This is the upper half of a small quadcopter's skeleton, 200,000 a year. Datum: its seam with the belly shell, z 0, nose +y. The canopy lands at z 5, 54 mm wide, y -59 to 60; its 3.8 mm bosses pass at (±20.6, ±38). Arms turn under it on posts at (±50, ±53): 4 mm socket, floor z -0.8, a 1.7 mm screw from below biting 3.8 mm. Each rotor lifts 0.50 N, 38.5 mm further out. Hold down the battery (top z -7.3, entering from the tail), its socket (x ±6, y 26.3–31.5, z -7.2), the Wi-Fi board (y 35.8, z -0.5) and the camera's 4 mm trunnions (x ±11.5, y 48.6, z -17.5). Squeeze the foam ring at (-17.3, 0), top z -1, by 0.8 mm and shut its 4 mm hole. A 5.6 mm button crosses the right wall at z 0. The motor plugs at (±19.6, ±16.5) reach z 4, and their leads loop over them up to z 6.8.

One piece has to tie four posts together and hold down four neighbours, so I mould it in ABS as an open tray with 1 mm walls, its deck at z 5. Stubs 16.6 mm wide run out to the posts and widen by 4.7° a side toward the body, where the bending is greatest.

Each stub has a boss that enters the post's socket by 0.7 mm, so side load goes into the post and not into the screw. Its pilot hole is 1.35 mm, 0.8 of the screw.

Everything that holds a neighbour down hangs from the deck as a drafted rib, so the mould opens straight along z. The two battery ribs end 0.3 mm above the battery and start with a 30° ramp that leads it in. The camera's keepers have half-round ends of 4.2 mm. A closed cup, 6.4 mm across, covers the foam's hole and ends at z -1.8. Three windows lighten the deck, and the middle one lets the motor leads loop over their plugs.

The part in build123d (millimetres):

```python
"""Frame."""

import functools
import math
from build123d import *

ELBOW_X, ELBOW_Y = 50, 53
FRONT_FOLD, REAR_FOLD = 135, 101
ARMS = [("front left", -1, 1, 135, FRONT_FOLD, -1), ("front right", 1, 1, 45, -FRONT_FOLD, 1),
        ("rear left", -1, -1, 225, -REAR_FOLD, 1), ("rear right", 1, -1, 315, REAR_FOLD, -1)]
WALL = 1
DRAFT, RIB_DRAFT = 1, 0.6
PLAY = 0.1
BIG_PILOT = 1.35
BIG_BOSS = 3.8
BODY_PLAN = (27.2, 60.6, 25, 102, -25, 98, -59.3, 64)
NOSE_CORNER, TAIL_CORNER = 1, 3
FRAME_TOP = 5
BODY_SCREW_X, BODY_SCREW_Y = 20.6, 38
SEAM_INSET = 0.3
KEEL = -21.5
FLOOR = KEEL + WALL
DECK = FRAME_TOP - WALL
DECK_WINDOWS = [(-22, 22, -27, 27), (-9, 9, -53, -31), (-9, 9, 39, 57)]
STUB_RADIUS, STUB_TAPER, STUB_LENGTH, STUB_BEVEL = 8.3, 4.7, 50, 2
SUNK_INSET, SUNK_DEPTH, SUNK_ROOT, SUNK_SLANT, SUNK_CORNER = 5, 0.35, 27, 33, 2.2
POST_SOCKET = 0.8
CELL_THICK = 10
CASE_WALL = 0.9
CASE_HALF = 16.1
PAD_THICK = 1
CELL_GAP = 0.4
CELL_BOTTOM = FLOOR + CASE_WALL + PAD_THICK
LID_BOTTOM = CELL_BOTTOM + CELL_THICK + CELL_GAP
BAY_TOP = LID_BOTTOM + CASE_WALL + 3 * PLAY
GUIDE_RIB, SOCKET_KEEPER, RAMP = (11, -55.5, -30.8), (5.2, 26.5, 31), 30
CAMERA_Y = 48.6
CAMERA_Z = -17.5
TRUNNION = 4
TRUNNION_END = 14.6
CRADLE_X = 10.75
CRADLE_THICK = 1.4
WIFI_Y = 35.8
WIFI_WIDTH = 26
WIFI_HEIGHT = 20
BOARD_TOP = -4
BAROMETER = (-17.3, 0)
FOAM_THICK = 3
FOAM_SQUEEZE = 0.8
FOAM_CAP = 6.4
BUTTON = 5.6
BUTTON_PLAY = 0.3
BUTTON_FROM = 23.2
BUTTON_TO = 27.9
BODY_SCREWS = [(sx * BODY_SCREW_X, sy * BODY_SCREW_Y) for sy in (1, -1) for sx in (-1, 1)]
STUBS = [Location((sx * ELBOW_X, sy * ELBOW_Y, 0), (0, 0, heading)) for _, sx, sy, heading, _, _ in ARMS]


def polar(radius, angle):
    return radius * math.cos(math.radians(angle)), radius * math.sin(math.radians(angle))


def tan(angle):
    return math.tan(math.radians(angle))


def rect(x0, x1, y0, y1, corner=0):
    with BuildSketch() as s:
        with Locations(((x0 + x1) / 2, (y0 + y1) / 2)):
            RectangleRounded(abs(x1 - x0), abs(y1 - y0), corner) if corner else Rectangle(abs(x1 - x0), abs(y1 - y0))
    return s.sketch


def disc(diameter, x=0, y=0):
    with BuildSketch() as s:
        with Locations((x, y)):
            Circle(diameter / 2)
    return s.sketch


def drafted(sketch, start, end, angle=DRAFT):
    """The sketch, laid at height start and drawn to height end; it narrows on the way."""
    with BuildPart() as p:
        extrude(sketch, abs(end - start), dir=(0, 0, 1), taper=angle)
        if end < start:
            mirror(about=Plane.XY, mode=Mode.REPLACE)
    return p.part.moved(Location((0, 0, start)))


def prism(sketch, start, end):
    return drafted(sketch, start, end, 0)


def turned(*corners):
    """A solid of revolution about z through (radius, height) corners."""
    with BuildPart() as p:
        with BuildSketch(Plane.XZ):
            with BuildLine():
                Polyline(*corners, close=True)
            make_face()
        revolve(axis=Axis.Z)
    return p.part


def across(x0, x1, *corners):
    """A prism along x through (y, z) corners."""
    with BuildPart() as p:
        with BuildSketch(Plane.YZ.offset(min(x0, x1))):
            Polygon(*corners, align=None)
        extrude(amount=abs(x1 - x0), dir=(1, 0, 0))
    return p.part


def pilot_hole(diameter, mouth, floor, draft=0):
    """A blind hole for a thread-forming screw, with a lead-in."""
    lead, end = math.copysign(0.2, floor - mouth), diameter / 2 - abs(floor - mouth) * tan(draft)
    return turned((0, mouth - lead), (diameter / 2 + 0.2, mouth - lead), (diameter / 2 + 0.2, mouth), (diameter / 2, mouth + lead), (end, floor), (0, floor))


def ruled(*levels):
    """A ruled loft through (sketch, height) levels."""
    with BuildPart() as p:
        loft([sketch.moved(Location((0, 0, z))) for sketch, z in levels], ruled=True)
    return p.part


def plan(sizes, inset=0, nose_out=0):
    """An outline of the body seen from above: flat nose, bowed flanks, round tail."""
    half, nose, front_from, front_radius, rear_from, rear_radius, tail, tail_radius = sizes
    half, nose, tail = half - inset, nose - inset + nose_out, tail + inset
    front_radius, rear_radius, tail_radius = front_radius - inset, rear_radius - inset, tail_radius - inset
    nose_x = half - front_radius + math.sqrt(front_radius ** 2 - (nose - front_from) ** 2)
    flank, stern = Vector(half - rear_radius, rear_from), Vector(0, tail + tail_radius)
    gap = (stern - flank).length
    along = (rear_radius ** 2 - tail_radius ** 2 + gap ** 2) / (2 * gap)
    way = (stern - flank).normalized()
    corner = flank + way * along + Vector(way.Y, -way.X) * math.sqrt(rear_radius ** 2 - along ** 2)
    with BuildSketch() as s:
        with BuildLine():
            Line((-nose_x, nose), (nose_x, nose))
            for side in (1, -1):
                RadiusArc((side * nose_x, nose), (side * half, front_from), side * front_radius)
                Line((side * half, front_from), (side * half, rear_from))
                RadiusArc((side * half, rear_from), (side * corner.X, corner.Y), side * rear_radius)
            ThreePointArc((corner.X, corner.Y), (0, tail), (-corner.X, corner.Y))
        make_face()
        fillet(s.vertices().group_by(Axis.Y)[0], TAIL_CORNER)
        fillet(s.vertices().group_by(Axis.Y)[-1], NOSE_CORNER)
    return s.sketch


def stub_plan(inset=0, length=STUB_LENGTH):
    """A stub seen from above: round at the elbow, widening toward the body along -x."""
    radius = STUB_RADIUS - inset
    x, y = polar(radius, 90 - STUB_TAPER)
    root = y + (length + x) * tan(STUB_TAPER)
    with BuildSketch() as s:
        with BuildLine():
            ThreePointArc((x, -y), (radius, 0), (x, y))
            Polyline((x, y), (-length, root), (-length, -root), (x, -y))
        make_face()
    return s.sketch


@functools.cache
def frame_skin(inset=0):
    """The frame's outside; with an inset, the room under it."""
    foot, top, knee = -bool(inset), FRAME_TOP - inset, FRAME_TOP - STUB_BEVEL - 0.4 * inset
    with BuildPart() as stub:
        add(drafted(stub_plan(inset), foot, knee))
        add(drafted(stub_plan(inset + (knee - foot) * tan(DRAFT), STUB_LENGTH - (knee - foot) * tan(DRAFT)), knee, top - 0.3 * inset, 45))
    with BuildPart() as p:
        add(ruled((plan(BODY_PLAN, SEAM_INSET + inset), foot), (plan(BODY_PLAN, SEAM_INSET + inset + (top - foot) * tan(DRAFT)), top)))
        with Locations(*STUBS):
            add(stub.part)
    return p.part


def sunk_panel(side):
    """The shallow panel on a stub; its inner end runs along the body."""
    with BuildSketch() as s:
        add(stub_plan(SUNK_INSET))
        with Locations(Location((-SUNK_ROOT, 0, 0), (0, 0, side * SUNK_SLANT))):
            Rectangle(60, 60, align=(Align.MAX, Align.CENTER), mode=Mode.SUBTRACT)
        fillet(s.vertices().sort_by(Axis.X)[:2], SUNK_CORNER)
    return s.sketch


def along_x(diameter, x0, x1, y=0, z=0):
    return prism(disc(diameter), x0, x1).moved(Location((0, y, z), (0, 90, 0)))


def button_hole():
    return along_x(BUTTON + 2 * BUTTON_PLAY, BUTTON_FROM, BUTTON_TO + 1)


def foam_cap(inset=0):
    """A cup under the deck, which presses on the sensor foam and shuts its hole; with an inset, the room in it."""
    bottom, top = BOARD_TOP + FOAM_THICK - FOAM_SQUEEZE + inset, FRAME_TOP + bool(inset)
    return drafted(disc(FOAM_CAP - 2 * inset + 2 * (top - bottom) * tan(DRAFT), *BAROMETER), top, bottom)


def guide_rib(side):
    """The roof of the battery bay's mouth, with a ramp that leads the battery in."""
    x, y0, y1 = GUIDE_RIB
    with BuildPart() as p:
        add(drafted(rect(side * x - 0.58, side * x + 0.58, y0, y1), FRAME_TOP, BAY_TOP, RIB_DRAFT))
        add(across(-CASE_HALF, CASE_HALF, (y0, 0), (y0, BAY_TOP), (y0 - BAY_TOP / tan(RAMP), BAY_TOP)), mode=Mode.SUBTRACT)
    return p.part


with BuildPart() as p:
    add(frame_skin())
    add(frame_skin(WALL), mode=Mode.SUBTRACT)
    for stub, arm in zip(STUBS, ARMS):
        with Locations(stub):
            add(prism(sunk_panel(math.copysign(1, arm[4])), FRAME_TOP - SUNK_DEPTH, FRAME_TOP + 1), mode=Mode.SUBTRACT)
    with Locations(*STUBS):  # bosses for the pivot screws
        add(drafted(disc(BIG_BOSS + 0.2), DECK + 0.2, -POST_SOCKET))
        add(pilot_hole(BIG_PILOT, -POST_SOCKET, DECK - 0.2), mode=Mode.SUBTRACT)
    for window in DECK_WINDOWS:
        add(prism(rect(*window, 2), DECK - 1, FRAME_TOP + 1), mode=Mode.SUBTRACT)
    add(prism(rect(DECK_WINDOWS[0][0], BAROMETER[0], BAROMETER[1] - FOAM_CAP / 2 + 0.5, BAROMETER[1] + FOAM_CAP / 2 - 0.5), DECK, FRAME_TOP))
    add(foam_cap())
    add(foam_cap(WALL), mode=Mode.SUBTRACT)
    with Locations(*BODY_SCREWS):
        add(prism(disc(BIG_BOSS + 2 * PLAY), DECK - 1, FRAME_TOP + 1), mode=Mode.SUBTRACT)
    for side in (1, -1):
        add(guide_rib(side))
        x, y0, y1 = SOCKET_KEEPER  # keeps the battery socket down
        add(drafted(rect(side * x - 0.6, side * x + 0.6, y0, y1), FRAME_TOP, BAY_TOP, RIB_DRAFT))
        keeper = rect(side * (CRADLE_X - 0.1), side * (CRADLE_X + CRADLE_THICK + 0.1), CAMERA_Y - 4, CAMERA_Y + 4)
        add(drafted(keeper, DECK + 0.2, CAMERA_Z + 2 * PLAY, RIB_DRAFT))
    add(along_x(TRUNNION + 2 * PLAY, -TRUNNION_END, TRUNNION_END, CAMERA_Y, CAMERA_Z), mode=Mode.SUBTRACT)
    keeper = rect(-WIFI_WIDTH / 2, WIFI_WIDTH / 2, WIFI_Y - 0.55, WIFI_Y + 0.55)  # keeps the Wi-Fi board down
    add(drafted(keeper, DECK + 0.2, FLOOR + WIFI_HEIGHT + 3 * PLAY, RIB_DRAFT))
    add(button_hole(), mode=Mode.SUBTRACT)

result = p.part
```
